Outer shell of a two-port optical-module receptacle. It guides, latches and grounds the modules. Sizes in mm: x rearward from the mouth, z up from a plane 0.35 over the host board.

- Ports 18.65 × 8.8, floors at z 0.25 and 16.25; shell 90 long with its rear cover.
- Latch tips at x 18.1, 5.4 over each floor, 0.6 into the port from each side; 62.5 N pull each.
- Upper stop at x 48, 10 wide, 1.4 down from the roof; 90 N push.
- Board holes 1.05 at y ±9.45: x 17.3, 26.5, 35.7, 46.6 and 61.7 to 85.7 by 4; the +y row 2 further back.
- Snap-on windows: floor plate, top edge z 4.4, x 31, 41, 51; sink clip, lower edge z 19.5, x 25.5, 45.7; rear cover, front edge x 87.1, at wall z 4.2, 18.2 and roof y ±5.
- Divider tabs 2 wide at x 21.3, 45.8, z 9.175, 16.125.
- Sink 15 wide; its foot, 12.9 wide, passes the roof at x 18.15 to 47.85.
- Side air between z 9.3 and 16, openings 6 at most.
- 200,000 a year.

One folded strip can guide, latch, stop and hold, so the shell is an inverted U of half-hard stainless 304, 0.25 thick, from a progressive die. The open underside lets the divider in.

The latch flaps taper from 3.4 to 1.86, which spreads the strain. Pushed flush by 0.6, they reach about 840 MPa if the root is rigid; the wall's give must bring that under the 760 MPa yield, which samples must confirm. A 62.5 N pull gives 134 MPa at the tip.

The stop is a tab turned down from the rear of the sink's window, and two small tabs turned up guide the sink's sides.

The pins are 1.2 wide with a long eye, so that they yield sideways in 1.05 holes. The front ones have 2 mm shoulders that stand on the board, as the wall above them is cut away for the floor plate.

Lanced catches take every snap-on window, and four inward ones support the divider's front. Eight vents of 2.1 × 5 a side keep within the 6 mm limit.

The model, in CadQuery:

```python
"""Cage body."""

from math import atan2, cos, degrees, hypot, radians, sin, tan
import cadquery as cq

PORT_W, PORT_H, PORT_PITCH = 18.65, 8.8, 16
FLOOR_Z = 0.6
FLAP_TIP = 18.1
STOP_X, STOP_W, STOP_DROP = FLAP_TIP + 29.9, 10, 1.4  # module stop
BAY_END = STOP_X + 10.4
T, BEND_R = 0.25, 0.25
GAP, FIT, HOOK_PLAY = 0.3, 0.1, 0.2  # slit round a tab; play at a seat; at a hook that no spring draws tight
BEND = BEND_R + T / 2  # radius in the middle of the strip
LENGTH, HEIGHT, HALF_W = 90, PORT_PITCH + PORT_H + 2 * T, PORT_W / 2 + T
MID_Z, FLOORS = HEIGHT / 2, (T, T + PORT_PITCH)
STANDOFF = FLOOR_Z - T  # the front pins' shoulders, the walls' rear and the rear cover reach so far down, to the board
FLAP_ROOT, FLAP_LEAD, FLAP_Z, FLAP_ROOT_W, FLAP_TIP_W = 11.2, 0.6, 5.4, 3.4, 1.8
FLAP_IN, FLAP_CLEAR = 0.6, 1.1  # the tip stands into the port; opening behind it
PORTHOLE_X, PORTHOLE = 10, (1.2, 2)
VENT, VENT_R = (2.1, 5), 0.5
VENTS_X = [17.8 + 3.5 * i for i in (0, 2, 3, 4, 5, 6, 7, 9)]
WINDOW_X, WINDOW_W = 18, 13.2  # under each sink
GUIDE_X, GUIDE_W, GUIDE_H = 34.2, 2.2, 1
CATCH_W, CATCH_L, CATCH_ANGLE = 1.6, 1.5, 20
EYE_W = CATCH_W + 2 * GAP
PIN_L, PIN_NECK, PIN_W, SHOULDER_W = 2.6, 0.8, 1.2, 2
PIN_LEG, PIN_EYE_Z = 0.32, (0.3, 1.1, 1.4, 2.2)  # the legs beside the eye; its ends and its widest part, under the board's face
FRONT_PINS = [17.3, 26.5, 35.7, 46.6]
REAR_PINS = [61.7 + 4 * i for i in range(7)]
STAGGER = {-1: 0, 1: 2}  # the far row is offset, for cages on both faces of a board
FLANGE_X = (9, 56.5)
EARS_X = (31, 41, 51)
EAR_HOOK_Z = 4.4
DECKS = (FLOORS[0] + PORT_H + T / 2, FLOORS[1] - T / 2)  # middle planes of the two plates of the separator, or divider
LEDGE_X = 11.7
TABS_X = (21.3, 45.8)
TAB_W = 2
COVER_HOOK_X, COVER_EYES_Y, COVER_EYES_Z = 87.1, (-5, 5), (4.2, 18.2)
SINK_W = 15
SINK_PLAY = 0.15
CLIP_HOOK_Z = 19.5
CLIP_EYES_X = (25.5, 45.7)
SIDES = (-1, 1)
FRONT, REAR, UP, DOWN = (-1, 0, 0), (1, 0, 0), (0, 0, 1), (0, 0, -1)
FROM_X = (False, True, True)


def place(part, planes):
    """Copies of a part, one on each plane."""
    return cq.Workplane().newObject([part.val().moved(plane.location) for plane in planes])


def symmetric(half):
    """An outline from its corners on the +y side, in the order of rising x."""
    return cq.Workplane().polyline([(x, -y) for x, y in half] + half[::-1]).close()


def tab(width, lead, length, angle):
    """A tab of cage strip that runs along x for lead, then turns toward z."""
    turn = radians(angle)
    start = lead - BEND * tan(turn / 2)
    tip = (lead + length * cos(turn), length * sin(turn))
    across = (-T / 2 * sin(turn), T / 2 * cos(turn))
    outer, inner = BEND_R + T, BEND_R

    def bend(radius, a):
        return (start + radius * sin(a), BEND - radius * cos(a))

    return (
        cq.Workplane("XZ", origin=(0, width / 2, 0))
        .moveTo(0, -T / 2)
        .lineTo(*bend(outer, 0))
        .threePointArc(bend(outer, turn / 2), bend(outer, turn))
        .lineTo(tip[0] - across[0], tip[1] - across[1])
        .lineTo(tip[0] + across[0], tip[1] + across[1])
        .lineTo(*bend(inner, turn))
        .threePointArc(bend(inner, turn / 2), bend(inner, 0))
        .lineTo(0, T / 2)
        .close()
        .extrude(width)
    )


def catches(body, places):
    """Lances a catch at each (place of its tip, way that the tip points, way that it rises)."""
    rise = radians(CATCH_ANGLE)
    planes = [cq.Plane(cq.Vector(*tip) - cq.Vector(*way) * CATCH_L, way, out) for tip, way, out in places]
    eye = cq.Workplane().box(CATCH_L + GAP, EYE_W, T, centered=FROM_X)
    catch = tab(CATCH_W, GAP, (CATCH_L - GAP - T / 2 * sin(rise)) / cos(rise), CATCH_ANGLE)
    return body.cut(place(eye, planes)).union(place(catch, planes))


def sink_window(body, z):
    """Opens a port's roof for a sink's pedestal, and turns the module stop down from its rear edge."""
    end = STOP_X + T / 2 + BEND + GAP
    window = cq.Workplane(origin=(WINDOW_X, 0, z)).box(end - WINDOW_X, WINDOW_W, T, centered=FROM_X)
    stop = tab(STOP_W, BEND + GAP, STOP_DROP + T / 2, 90)
    return body.cut(window).union(place(stop, [cq.Plane((end, 0, z), FRONT, DOWN)]))


def needle():
    """An eye-of-needle pin that hangs from the origin; its long eye and gentle swell let it in without buckling the walls."""
    widest = PIN_W / 2 - PIN_LEG
    swell = [(x, -z) for x, z in zip((GAP / 2, widest, widest, GAP / 2), PIN_EYE_Z)]
    half = [(PIN_NECK / 2, 0), *[(x + PIN_LEG, z) for x, z in swell], (PIN_NECK / 3, -PIN_L)]
    plane = cq.Workplane("XZ", origin=(0, T / 2, 0))
    pin = plane.polyline([(-x, z) for x, z in half] + half[::-1]).close().extrude(T)
    eye = plane.polyline([(-x, z) for x, z in swell] + swell[::-1]).close().extrude(T)
    return pin.cut(eye.edges("|Y").edges(">Z or <Z").fillet(T / 2))


def flap():
    """A latch flap; its taper spreads the strain along it, and its bend lies clear of the slits' ends."""
    reach = FLAP_TIP - FLAP_ROOT - FLAP_LEAD
    half = [(0, FLAP_ROOT_W / 2), (FLAP_LEAD + GAP, FLAP_ROOT_W / 2), (FLAP_LEAD + reach + T, FLAP_TIP_W / 2)]
    strip = tab(FLAP_ROOT_W, FLAP_LEAD, hypot(reach, FLAP_IN), degrees(atan2(FLAP_IN, reach)))
    return strip.intersect(symmetric(half).extrude(FLAP_IN + T, both=True))


y, z = HALF_W - T / 2, HEIGHT - T / 2
length = LENGTH - T - BEND_R
base = cq.Workplane(origin=(0, 0, -STANDOFF))
inside = (
    base.box(length, PORT_W, HEIGHT - T + STANDOFF, centered=(False, True, False))
    .edges("|X and >Z")
    .fillet(BEND_R)
)
body = (
    base.box(length, 2 * HALF_W, HEIGHT + STANDOFF, centered=(False, True, False))
    .edges("|X and >Z")
    .fillet(BEND_R + T)
    .cut(inside)
)

# Both walls: room for the bottom plate and its bends, vents, portholes, slots for the separator's tabs
plate_room = base.box(BAY_END + GAP, 2 * HALF_W, FLOOR_Z, centered=(False, True, False))
bend_room = cq.Workplane(origin=(FLANGE_X[0] - GAP, 0, 0)).box(
    BAY_END - FLANGE_X[0] + 2 * GAP, 2 * HALF_W, T + BEND_R, centered=(False, True, False)
)
vents = (
    cq.Workplane()
    .pushPoints([(x, 0, MID_Z) for x in VENTS_X])
    .box(VENT[0], 2 * HALF_W, VENT[1])
    .edges("|Y")
    .fillet(VENT_R)
)
portholes = (
    cq.Workplane()
    .pushPoints([(PORTHOLE_X, 0, floor + PORT_H / 2) for floor in FLOORS])
    .box(PORTHOLE[0], 2 * HALF_W, PORTHOLE[1])
    .edges("|Y")
    .fillet(GAP)
)
slots = (
    cq.Workplane()
    .pushPoints([(x, 0, deck - level * BEND_R / 2) for x in TABS_X for level, deck in zip(SIDES, DECKS)])
    .box(TAB_W + 2 * FIT, 2 * HALF_W, T + BEND_R)
)
body = body.cut(plate_room).cut(bend_room).cut(vents).cut(portholes).cut(slots)

# Board pins; the front ones have shoulders that reach through the bottom plate and stand on the board
shoulders = (
    cq.Workplane()
    .pushPoints([(x + STAGGER[s], s * y, -STANDOFF) for s in SIDES for x in FRONT_PINS])
    .box(SHOULDER_W, T, FLOOR_Z + BEND_R, centered=(True, True, False))
)
pins = place(
    needle(),
    [cq.Plane((x + STAGGER[s], s * y, -STANDOFF), REAR, UP) for s in SIDES for x in FRONT_PINS + REAR_PINS],
)
body = body.union(shoulders).union(pins)

# Roof: window and stop, and a guide tab on each side of the top sink
body = sink_window(body, z)
root = SINK_W / 2 + SINK_PLAY + T / 2 + BEND + GAP / 2
guides = [cq.Plane((GUIDE_X, s * root, z), (0, -s, 0), UP) for s in SIDES]
guide_room = cq.Workplane().box(root - WINDOW_W / 2, GUIDE_W + 2 * GAP, T, centered=FROM_X)
body = body.cut(place(guide_room, guides))
body = body.union(place(tab(GUIDE_W, BEND + GAP / 2, GUIDE_H + T / 2, 90), guides))

# Latch flaps point rearward into the ports; their openings don't taper with them
flaps = [cq.Plane((FLAP_ROOT, s * y, floor + FLAP_Z), REAR, (0, -s, 0)) for s in SIDES for floor in FLOORS]
opening = cq.Workplane().box(FLAP_TIP - FLAP_ROOT + FLAP_CLEAR, FLAP_ROOT_W + 2 * GAP, T, centered=FROM_X)
slit_ends = (  # round ends for the slits
    cq.Workplane(origin=(0, 0, -T / 2))
    .pushPoints([(0, s * (FLAP_ROOT_W + GAP) / 2) for s in SIDES])
    .circle(GAP / 2)
    .extrude(T)
)
body = body.cut(place(opening, flaps)).cut(place(slit_ends, flaps)).union(place(flap(), flaps))

# Catches for the bottom plate, the clip and the rear cover; inward ones bear the separator's front
body = catches(
    body,
    [((x, s * y, EAR_HOOK_Z - HOOK_PLAY), UP, (0, s, 0)) for x in EARS_X for s in SIDES]
    + [((x, s * y, CLIP_HOOK_Z), DOWN, (0, s, 0)) for x in CLIP_EYES_X for s in SIDES]
    + [((COVER_HOOK_X + HOOK_PLAY, s * y, eye_z), FRONT, (0, s, 0)) for eye_z in COVER_EYES_Z for s in SIDES]
    + [((COVER_HOOK_X + HOOK_PLAY, eye_y, z), FRONT, UP) for eye_y in COVER_EYES_Y]
    + [((LEDGE_X, s * y, deck - level * T / 2), (0, 0, level), (0, -s, 0)) for level, deck in zip(SIDES, DECKS) for s in SIDES],
)

result = body
```
